- Two a year: a stand for a tracking marker on top of a rover's camera case.
- The marker is a 42 mm cube with rounded edges, 25 g, glued on by a flat face of 30 × 30 mm.
- The case offers one M8 thread, 16 mm deep, in its flat top. That thread is the datum.
- A second camera stands beside it. Its top is 83 mm above the case, and its side is 33 mm from the thread's axis. Trackers also look up from its far side, so the whole marker must stand at least 35 mm higher than that camera.
- The marker mustn't shift against the case, since positions are measured from it. The head nods and turns, and the vehicle jolts; allow 3 g.
- Outdoor use.

With one thread to stand on, the post needs a broad foot. I turn it in one piece from 6061-T6: a 36 mm cylinder with an M8 stud under it. The shoulder bears on the case at an 18 mm radius, so jolts load the stud in tension and hardly bend it. At 3 g the 0.36 kg of post and marker give 0.7 N m, or about 40 N at the shoulder's rim.

The stud is 12 mm long in a 16 mm hole, so it can't bottom. A 6 mm undercut, 3 mm long, lets the shoulder close fully. Dry, so short a stud can work loose as the vehicle jolts, and then the marker shifts. So it goes in with medium thread lock, turned hard home by hand; a strap wrench round the post undoes it.

A height of 122 mm puts the marker's underside 39 mm above the neighbouring camera. The 36 mm top backs nearly all of the marker's flat face for the glue, and the post clears the camera by 15 mm.

Solid, it weighs 0.34 kg; a bore would save weight.

The model, in FreeCAD:

```python
"""Marker post. Its stud is set with medium thread lock."""

import FreeCAD as App
import Part
from FreeCAD import Vector

d, high = 36, 122  # diameter and height
chamfer = 1

# Half the section, from the stud's tip up to the top of the post
points = [
    Vector(0, 0, -12),
    Vector(8 / 2 - chamfer, 0, -12),
    Vector(8 / 2, 0, -12 + chamfer),
    Vector(8 / 2, 0, -3),
    Vector(6 / 2, 0, -3),
    Vector(6 / 2, 0, 0),
    Vector(d / 2, 0, 0),
    Vector(d / 2, 0, high - chamfer),
    Vector(d / 2 - chamfer, 0, high),
    Vector(0, 0, high),
]
section = Part.Face(Part.makePolygon(points + points[:1]))
post = section.revolve(Vector(0, 0, 0), Vector(0, 0, 1), 360)

result = post
Part.show(result)
```
